Each slot of a small spinning exciter core holds 50 copper wires. Once they are wound, something must close the slot so that they can't fly out or rub on the iron.

- Core: 65 long, 12 slots, turning at 1,500 rpm
- Slot's outer end: flat, 56 from the axis, closed by iron lips except for a slit 3 wide
- Width between the slot's paper liners: 16.3 at a radius of 54.5, growing outward
- The liners stand 3 out of the core at each end
- Wires in one slot press outward with about 60 N
- Slid in lengthwise after winding, then varnished
- Electrical insulator, fit for a hot winding
- 14,400 a year

60 N spread over the slot is next to nothing, and the iron lips carry it except across a 3 slit. So the wedge can be thin; it only has to be stiff enough to push in past the wires.

I use a flat strip of pultruded glass-fibre plastic, 16 × 1.5. It insulates and doesn't soften like a thermoplastic. At 1.5 thick its inner face lies at 54.5, where the liners are 16.3 apart, so 0.15 stays free at each side for sliding.

It is 71 long and ends flush with the liners, 3 beyond the core at both ends, so no wire can touch the iron's edge. The strip is stock, and sawing to length is the only operation.

The model, in CadQuery:

```python
"""Armature wedge."""

import cadquery as cq

LINER_CUFF = 3
EXCITER_X = (472, 537)
ARMATURE_SLOT_R = (38, 56)
ARMATURE_WEDGE = (16, 1.5)


def grown(span, by):
    return span[0] - by, span[1] + by


x0, x1 = grown(EXCITER_X, LINER_CUFF)

wedge = (
    cq.Workplane("XY", origin=((x0 + x1) / 2, 0, ARMATURE_SLOT_R[1] - ARMATURE_WEDGE[1]))
    .box(x1 - x0, ARMATURE_WEDGE[0], ARMATURE_WEDGE[1], centered=(True, True, False))
)

result = wedge
```
